- Drives the first stage of a vane vacuum pump at 3,440 rpm and passes torque on to the second rotor. Peak torque 2.1 N m.
- Datum: shaft axis, z forward from the rear of a chamber 30 mm long.
- Chamber: 52 mm bore, centre 5 mm below the shaft. Gap at the top 0.05 mm, end float 0.04 mm in all.
- Bearings: 17 mm bores, z −16 to 0 and from z 30 forward. In the front one runs a hardened ring, 14 mm bore and 7 mm long, carried by this rotor.
- Shaft seal for 17 mm, lip at z −20, passed over the rear end.
- Coupling hub: 11 mm bore, z −38 to −27, key 4 x 4 x 10.
- Two opposed vanes, 3.9 thick, 22 high, 29.9 long, with springs between them.
- Second rotor's tang: 3.9 x 13.6 mm, z 30.8 to 37.3.
- Oil, up to 90 °C; 20,000 a year.

One slot does most of the work here. It is 4 mm wide, crosses the whole drum and is open at the front, so it can be cut straight through. It guides both vanes, leaves the springs a clear path between them, and takes the second rotor's tang.

The slot leaves two halves joined only at the rear journal. At speed each pulls outward with about 0.14 kg x 0.010 m x (360 rad/s)² = 180 N. The front stub is therefore ground to 14.03 mm, and the ring pressed on it ties the halves and gives an unbroken journal.

The rotor is turned from 42CrMo4, slit, keyed, hardened and ground. The drum is 41.9 x 29.96 mm, which sets the gaps asked for, and the rear journal 16.96 mm. A taper 2.5 mm long leads the seal's lip onto the journal. The keyway is open to the end. Its key bears 2,100 / 5.5 = 380 N, or 380 / (6 x 2.1) = 30 MPa on the keyway's flank.

CAD program (FreeCAD, mm):

```python
"""First rotor."""

import FreeCAD as App
import Part
from FreeCAD import Vector

BRACKET_L = 58
STACK = [16, 30, 16, 14, 12]  # drive plate, first stator, middle plate, second stator, end plate
LEVEL = [sum(STACK[:k]) for k in range(6)]
BORE, OFFSET, JOURNAL, PLAY, SEAL_GAP = 52, 5, 17, 0.04, 0.05
ROTOR_D = BORE - 2 * OFFSET - 2 * SEAL_GAP
RING_BORE = 14
RING_FIT = 0.03
SLOT = 4
SLOT_FLOOR = -0.3
STUB = 7
SHAFT_D = 11
SHAFT_L = 23
HUB_L = 11
HUB_GAP = 13
KEY_W = 4
KEY_L = 10
KEY_SEAT = 3
SHAFT_END = SHAFT_L + HUB_GAP - BRACKET_L  # of the pump
KEY_Z = SHAFT_END + HUB_L / 2


def turned(profile):
    points = [Vector(0, -r, z) for r, z in profile]
    face = Part.Face(Part.makePolygon([*points, points[0]]))
    return face.revolve(Vector(0, 0, 0), Vector(0, 0, 1), 360)


def rotor_ends():
    """The rear and the front half of a rotor, as (r, z) from each tip to the drum's rim; z = 0 is the stator's rear face."""
    r, drum, rear, front = (JOURNAL - PLAY) / 2, ROTOR_D / 2, PLAY / 2, STACK[1] - PLAY / 2
    nose = STACK[1] + STUB
    tip, seat, stub = SHAFT_END - LEVEL[1], SHAFT_D / 2, (RING_BORE + RING_FIT) / 2
    tail = [(seat - 0.5, tip), (seat, tip + 0.5), (seat, tip + HUB_L), (r - 1, tip + HUB_L), (r, tip + HUB_L + 2.5)]
    return [*tail, (r, rear), (drum, rear)], [(stub - 0.5, nose), (stub, nose - 0.5), (stub, front), (drum, front)]


rear, front = rotor_ends()
rotor = turned([(0, rear[0][1]), *rear, *front[::-1], (0, front[0][1])])
rotor = rotor.cut(Part.makeBox(SLOT, 2 * BORE, BORE, Vector(-SLOT / 2, -BORE, SLOT_FLOOR)))

# keyway DIN 6885, open to the end
key_top = KEY_Z - LEVEL[1] + KEY_L / 2
key_bottom = key_top - 2 * KEY_L
arc_z = key_top - KEY_W / 2
sides = Part.makePolygon([
    Vector(-KEY_W / 2, -KEY_SEAT, arc_z),
    Vector(-KEY_W / 2, -KEY_SEAT, key_bottom),
    Vector(KEY_W / 2, -KEY_SEAT, key_bottom),
    Vector(KEY_W / 2, -KEY_SEAT, arc_z),
])
end = Part.Arc(
    Vector(KEY_W / 2, -KEY_SEAT, arc_z),
    Vector(0, -KEY_SEAT, key_top),
    Vector(-KEY_W / 2, -KEY_SEAT, arc_z),
).toShape()
keyway = Part.Face(Part.Wire([*sides.Edges, end])).extrude(Vector(0, -KEY_W, 0))

result = rotor.cut(keyway)
Part.show(result)
```
